A robot's elbow is caught at both ends of its travel by this lever, which lies on the upper arm and rocks on a 12 mm pin; 120 are needed a year. From the pin, the elbow's axis is 201 mm away along the lever, and two steel horns turn about that axis between radii of 75.5 and 97 mm, with radial end faces that strike the lever with up to 36 kN. Elastic blocks, 18 mm deep, support its flanks 20 mm either side of the centreline from 42 to 100 mm, and let it rock about 5 degrees at full load; above the arm's face, a bridge over the pin leaves 12.3 mm up to 20 mm from it, and screw heads that sweep past beyond 110 mm leave 14 mm. A 6 mm gauge pin must pass through at 84 mm from the elbow's axis.

As the lever rocks, the horn turns the other way, and at full load bears with its outer edge alone, 103 mm from the pin. With 36 kN there and the blocks pushing back at 71 mm on average, they carry 52 kN and the pin 16 kN. Bending peaks near 60 mm at about 830 Nm. A section of 18 × 40 mm gives 830,000 / 4,800 = 173 MPa. The horn's edge presses far harder on the flank and will mark it, so I choose quenched and tempered 42CrMo4, which yields at about 750 MPa.

The lever is milled from bar and stepped to its neighbours. It is 12 mm thick at the tail, under the bridge, and 18 mm from 26 to 101 mm, where the blocks bear. The nose is 13 mm thick and passes below the screw heads.

The nose ends at 125 mm, so it meets almost the horns' full width. Its flanks taper toward the elbow's axis and lie flat on the radial faces at first touch.

The eye is 12.1 mm, free to rock, in a round tail of 20 mm radius. The gauge hole sits at 117 mm.

The model, in FreeCAD:

```python
"""J3 stop dog."""

import FreeCAD as App
import Part
from FreeCAD import Vector

Z = Vector(0, 0, 1)
LEAD = 0.6  # lead-in chamfer of seats and spigots

DOG_REACH, NOSE_ROOT, NOSE_STEP, TAIL_STEP = 125, 104, 101, 26  # along the dog, from its pin


def both_sides(corners):
    """A closed outline from its half at +y."""
    return [*corners, *((x, -y) for x, y in corners[::-1])]


# The pin stands on the seat at the origin, and the nose points along +x at the joint's axis.
t, half, nose_t, tail_t = 18, 20, 13, 12
root_r = 97  # from that axis to the nose's root
pin = 12
gauge_r, gauge_d = 84, 7
pivot_r = root_r + NOSE_ROOT


def nose_half(x):
    return half * (pivot_r - x) / root_r


def dog_outline():
    corners = [Vector(x, y, 0) for x, y in both_sides([(0, half), (NOSE_ROOT, half), (DOG_REACH, nose_half(DOG_REACH))])]
    tail = Part.Arc(corners[-1], Vector(-half, 0, 0), corners[0]).toShape()
    return Part.Wire([*Part.makePolygon(corners).Edges, tail])


dog = Part.Face(dog_outline()).extrude(Z * t)

# dog_steps
width = 2 * half + 50
for x, z in ((TAIL_STEP - 60, tail_t), (NOSE_STEP, nose_t)):
    dog = dog.cut(Part.makeBox(60, width, t - z + 0.5, Vector(x, -width / 2, z)))

# dog_eye
dog = dog.cut(Part.makeCylinder((pin + 0.1) / 2, tail_t + 2, Vector(0, 0, -1)))
mouth = [e for e in dog.Edges
         if len(e.Vertexes) == 1 and e.CenterOfMass.distanceToPoint(Vector(0, 0, tail_t)) < 0.01]
dog = dog.makeChamfer(LEAD, mouth)

# The gauge pin of the joint's zero passes through the nose.
dog = dog.cut(Part.makeCylinder(gauge_d / 2, nose_t + 1.5, Vector(pivot_r - gauge_r, 0, -0.5)))

result = dog
Part.show(result)
```
